- Holds an aluminium end cover to the barrel of an air cylinder, and serves as the fixing point by which the customer hangs the cylinder.
- Datum: the seat under the head. The counterbore above it is 12.5 mm across and 6.8 mm deep, and nothing may stand out of it.
- Below the seat: 7.7 mm of cover with a 9.2 mm hole, then an M9 x 1 thread in the aluminium barrel, 17 mm deep.
- The customer's M6 screw enters from the head side. Alternatively an M5 bolt passes right through.
- Two screws share 490 N of air force at 10 bar. When a pallet strikes the stop, the customer's M6 screw pulls on one of them with up to 2.5 kN.
- Indoor factory air. 20,000 a year.

One screw has to clamp the cover and offer an M6 thread, so it is hollow. The head is 11 mm across and 6.5 mm high and sits 0.3 mm below the cover's face. It has a twelve-point socket for an 8 mm key, 4 mm deep. The M6 thread runs on below the socket to 16 mm, which leaves 12 mm of it. A 5.1 mm hole continues to the end for the M5 bolt.

The shank is 22 mm long, so 14.3 mm enter the barrel and spread the load over many threads of soft aluminium.

The weakest section lies where the M9 root surrounds the M6 thread: π/4 x (7.77² - 6²) = about 19 mm². The 2.5 kN pull puts 130 MPa there. Tightening to 7 N m adds about 7/(0.2 x 0.009) = 3.9 kN, or 205 MPa. Class 8.8 yields at 640 MPa.

At 20,000 a year the blank is cold-headed with its socket and the thread is rolled. Drilling, tapping, hardening, tempering and zinc plating follow.

CAD program (CadQuery, mm):

```python
"""Collar screw. The head bears on z = 0."""

import math
import cadquery as cq

EDGE, LEAD_IN = 0.3, 0.5
HEAD_D, HEAD_H = 11, 6.5
SOCKET_AF, SOCKET_MOUTH_D = 8.1, 9.6  # twelve points, for an 8 mm hexagon key; across flats as the socket of ISO 4762
SOCKET_DEPTH, SOCKET_CONE = 4, 30
SCREW_D, SCREW_PITCH, SCREW_L, SCREW_THREAD_L = 9, 1, 22, 17  # M9 x 1
SCREW_BLANK_D = SCREW_D - 0.65 * SCREW_PITCH
MOUNT_D = 6
MOUNT_CORE_D = 5.1
MOUNT_DEPTH = 16
SOCKET_CONE_H = (SOCKET_MOUTH_D - SOCKET_AF) / 2 * math.tan(math.radians(SOCKET_CONE))


def socket():
    hexagon = (
        cq.Workplane("XY", origin=(0, 0, HEAD_H))
        .polygon(6, SOCKET_AF, circumscribed=True)
        .extrude(-SOCKET_DEPTH)
    )
    return hexagon.union(hexagon.rotate((0, 0, 0), (0, 0, 1), 30))


thread = (
    cq.Workplane("XY", origin=(0, 0, -SCREW_L))
    .circle(SCREW_D / 2)
    .extrude(SCREW_THREAD_L)
    .faces("<Z")
    .edges()
    .chamfer((SCREW_D - SCREW_BLANK_D) / 2 + LEAD_IN)
)
# the blank ends inside the thread, clear of its chamfer
blank = cq.Workplane("XY").circle(SCREW_BLANK_D / 2).extrude(-(SCREW_L - SCREW_THREAD_L) - LEAD_IN)

screw = (
    cq.Workplane("XY")
    .circle(HEAD_D / 2)
    .extrude(HEAD_H)
    .faces(">Z")
    .edges()
    .fillet(EDGE)
    .union(blank)
    .faces("|Z")
    .faces(">Z[1]")
    .edges(cq.selectors.RadiusNthSelector(0))
    .fillet(EDGE)
    .union(thread)
)

socket_cone = cq.Solid.makeCone(
    SOCKET_AF / 2, SOCKET_MOUTH_D / 2, SOCKET_CONE_H, pnt=cq.Vector(0, 0, HEAD_H - SOCKET_CONE_H)
)

result = (
    screw.cut(socket())
    .cut(cq.Workplane(obj=socket_cone))
    .faces(">Z")
    .workplane(origin=(0, 0, HEAD_H))
    .cboreHole(MOUNT_CORE_D, MOUNT_D, MOUNT_DEPTH)
)
```
